Spilled samples and 70% ethanol must be kept off the controller board of a microplate stacker and led to floor drains at x = 10, y = -28 and 103 mm; 500 shields are needed a year. With x from the chassis middle, y back from the board's front edge and z up from the floor, the board lies at z = 6 to 7.6 and y = 0 to 210, from x = 39 to 90, or to 117 behind y = 66, and its leads reach z = 26. A wall with its inner face at x = 92 has an opening from y = 62 to 214 and up to z = 33, where a cover also lies beyond it, while a moving motor passes 1 mm above the floor out to x = 21.2 and a cable chain out to x = 33.5 above z = 24. Beyond the opening a panel has its inner face at x = 118.5, and behind y = 212 the rear housing lies inside it, from x = 117. The floor has M4 threads for the shield at x = 28.5, y = 25 and 190.

The shield only has to shed liquid, so 1.5 mm 5052 sheet is enough, laser-cut, bent twice and anodised against the spills.

Its roof falls toward the middle of the chassis, by 3.5 mm in 81 mm, or 2.5 degrees. That uses the height there is: the low side passes just over the leads, and the high side ends about 1 mm under the cover. Liquid runs over the bend and down the upright to the floor, on the drains' side of the board.

The upright stands between the cable chain and the board, 2.5 mm from one and 1.5 mm from the other. The foot turns inward and ends 2.3 mm short of the motor's path; two screws hold it to the floor.

The roof is 214 mm long and overlaps the board by 3 mm in front and 1 mm behind. Along its first 67 mm it is cut back to 1 mm from the wall; behind that it passes through the opening. There it ends at x = 117.5, 0.5 mm past the board's outer edge, because drops can creep in under the cover: a roof that ended at x = 116 would leave a 1 mm strip of the board bare to them. This leaves 1 mm to the panel beyond it. The rear housing lies further in than that panel, so the shield ends at y = 211, 1 mm clear of it.

The model, in CadQuery:

```python
"""Drip shield.

x counts from the middle of the chassis, y from its front and z from the bench:
the board's front edge is at y = 280 and the top of the floor at z = 34.
"""

import math

import cadquery as cq

SHEET, SIDE_T, HALF = 1.5, 3, 95  # panels, walls, half the width over the walls
INSIDE = HALF - SIDE_T
FLOOR_Z1 = 34  # the floor
CHAIN_X = 28.5
BOARD_Y = (280, 346, 490)
SHIELD_X = (23.5, 36, 117.5)  # the roof ends 0.5 past the board's outer edge
SHIELD_Y = (277, 491)  # ends 1 short of the rear housing
SHIELD_Z = (61.5, 65)
CLEARANCE = {4: 4.5}

x = SHIELD_X[1] + SHEET / 2
run, rise = SHIELD_X[2] - x, SHIELD_Z[1] - SHIELD_Z[0]
slope = math.atan2(rise, run)
miter = SHEET / 2 * (1 / math.cos(slope) - math.tan(slope))
end_x, end_z = SHEET / 2 * math.sin(slope), SHEET / 2 * math.cos(slope)

# Corners of the two bends, as (x, z)
outer = [(SHIELD_X[1] + SHEET, FLOOR_Z1), (SHIELD_X[1], SHIELD_Z[0] + miter)]
inner = [(SHIELD_X[1], FLOOR_Z1 + SHEET), (SHIELD_X[1] + SHEET, SHIELD_Z[0] - miter)]


def bends(corners):
    """The edges along y at these two corners."""
    first, second = (cq.selectors.NearestToPointSelector((px, sum(SHIELD_Y) / 2, pz)) for px, pz in corners)
    return first + second


# Bent sheet, with an inner radius of one thickness
shield = (
    cq.Workplane("XZ", origin=(0, SHIELD_Y[0], 0))
    .polyline([
        (SHIELD_X[0], FLOOR_Z1),
        outer[0],
        inner[1],
        (SHIELD_X[2] + end_x, SHIELD_Z[1] - end_z),
        (SHIELD_X[2] - end_x, SHIELD_Z[1] + end_z),
        outer[1],
        inner[0],
        (SHIELD_X[0], FLOOR_Z1 + SHEET),
    ])
    .close()
    .extrude(SHIELD_Y[0] - SHIELD_Y[1])
    .edges(bends(outer)).fillet(2 * SHEET)
    .edges(bends(inner)).fillet(SHEET)
)

notch = (
    cq.Workplane(cq.Plane(origin=(x, 0, SHIELD_Z[0]), xDir=(run, 0, rise), normal=(-rise, 0, run)))
    .moveTo(INSIDE - 1 - x, BOARD_Y[1] - 2 - 80)
    .rect(40, 80, centered=False)  # clears the wall
    .extrude(SHEET, both=True)
)

# Clearance holes for the shield screws
holes = (
    cq.Workplane("XY", origin=(0, 0, FLOOR_Z1 - SHEET))
    .pushPoints([(CHAIN_X, y) for y in (305, 470)])
    .circle(CLEARANCE[4] / 2)
    .extrude(3 * SHEET)
)

result = shield.cut(notch).cut(holes)
```
